- Anchors the pull bolt of a folding arm's latch, and lets that bolt swing by up to 56° when the latch is opened.
- Sits between two flanges whose inner faces are 62.3 apart.
- Turns on two 8 mm hardened pins, one pressed into each flange on a common axis. Their inner ends stand 18.8 from the middle.
- An M6 bolt passes through the middle, square to the pins' axis.
- A stack of disc springs, 12.5 across, sits on the bolt and bears on the side away from the arm with 1.6 kN.
- Outdoors, -20 to 45 °C; moved by hand a few times a day.
- 12,000 a year.

The springs need a flat seat and the pins need two bores in line, so a length of 15 mm square bar does the job. It is sawn from 6061-T6, drilled, reamed and anodised, and needs no die. A 15 mm face carries the 12.5 springs with 1.25 to spare at each side.

At 61 long it has about 0.65 clear of each flange. The end bores are reamed to 8.05, so that it turns on the pins, and are 14 deep for 11.7 of pin. They stop short of the 6.2 cross hole for the bolt.

The weakest section is at that hole, where 8.8 x 15 is left. With half the load acting at 31 from the middle, it bears 800 x 31 / 330 mm³ = 75 MPa, well under the alloy's yield.

CAD program (CadQuery, mm):

```python
"""Latch trunnion."""

import math
import cadquery as cq

PIVOT_D = 8
LINK_D = 6
TRUNNION = 15
TRUNNION_L = 61


def tan(a):
    return math.tan(math.radians(a))


def make_latch_trunnion():
    """It rocks on two pins in the fork; the latch's eye bolt passes through it."""
    r, depth, top = (PIVOT_D + 0.05) / 2, 14, TRUNNION_L / 2
    pin_hole = (
        cq.Workplane("XZ")
        .polyline([(0, top), (r, top), (r, top - depth), (0, top - depth - r / tan(59))])
        .close()
        .revolve(360, (0, 0), (0, 1))
    )
    return (
        cq.Workplane("XY")
        .box(TRUNNION, TRUNNION, TRUNNION_L)
        .faces(">X")
        .workplane(origin=(0, 0, 0))
        .hole(LINK_D + 0.2)
        .cut(pin_hole)
        .cut(pin_hole.mirror("XY"))
    )


result = make_latch_trunnion()
```
